The sling of a cargo drone hangs on a pivoted jaw, which the load itself swings open when a latch lets go. The pivot, a 10 mm pin, is the datum. A ring of 16 mm wire rests 24 mm in front of it and 10 mm above it, with 2.95 kN. The latch's ledge holds the jaw from below at 2 mm under the pivot's height, from 98 mm in front up to the latch's leg at 108 mm. The jaw moves between plates 14 mm apart. It should open 75°, then strike a rubber ring, 40 mm across, whose centre is 50 mm above the pivot; a taut sling can fling it there with 13 J. The ledge must slide off the tip reliably after years of rain and grit. 40 a year.

The jaw is a short beam with one surface that must never gall: the tip on the latch. Stainless 420 can be hardened and resists rain. The jaw is milled to its outline, hardened, and then ground at the tip and the seat of the pivot's bush.

The tip reaches 103.5 mm, so it overlaps the ledge by 5.5 mm. The latch then holds 2,950 × 24 / 101 = 700 N, a quarter of the load. Under the ring the beam is 18 mm deep and 13.6 mm thick: 54,000 / 734 = 74 MPa. Towards the tip it tapers, as the bending falls.

The 13.6 mm thickness leaves 0.4 mm of play between the plates. A 12 mm hole takes a pressed bush for the pin. Behind the pivot a heel, 14 mm wide and reaching 57 mm from it, meets the rubber ring at 75° and stops the jaw.

The model, in build123d:

```python
"""Cargo jaw. The pivot lies at JAW_AT, not at the origin; x points forward to the tip, y up."""

import math
from build123d import *

BUSH_D = 12
HOOK_GAP = 14
HOOK_PLAY = 0.4
HOOK_CORNER = 4.2
JAW_SEAT = -70
JAW_AT = (-24, -80)
JAW_HUB = 13
JAW_BELLY = -88
JAW_TIP = 79.5
JAW_OPEN = 75
HEEL_R = 50
HEEL_W = 14
BUFFER_D = 40
SEAR_X = 74
SEAR_Y = -82
JAW_T = HOOK_GAP - HOOK_PLAY


def polar(r, angle):
    return r * math.cos(math.radians(angle)), r * math.sin(math.radians(angle))


def jaw_outline():
    """The ring lies a quarter of the way from pin to tip; the heel meets the buffer when the jaw swings open."""
    x, y = JAW_AT
    heel = polar(HEEL_R / 2, 90 + JAW_OPEN + math.degrees(math.asin((HEEL_W + BUFFER_D) / 2 / HEEL_R)))
    bevel = JAW_TIP - SEAR_X
    with BuildSketch() as jaw:
        Polygon((x, JAW_SEAT), (x, JAW_BELLY), (0, JAW_BELLY), (SEAR_X - 4, SEAR_Y), (JAW_TIP, SEAR_Y), (JAW_TIP, JAW_SEAT - bevel), (SEAR_X, JAW_SEAT), align=None)
        with Locations(JAW_AT):
            Circle(JAW_HUB)
        SlotCenterPoint((x + heel[0], y + heel[1]), (x + 2 * heel[0], y + 2 * heel[1]), HEEL_W)
        fillet([v for v in jaw.vertices() if abs(math.dist((v.X, v.Y), JAW_AT) - JAW_HUB) < 0.01], HOOK_CORNER)
    return jaw.sketch


with BuildPart() as jaw:
    extrude(jaw_outline(), JAW_T / 2, both=True)
    with Locations(JAW_AT):
        Hole(BUSH_D / 2)

result = jaw.part
```
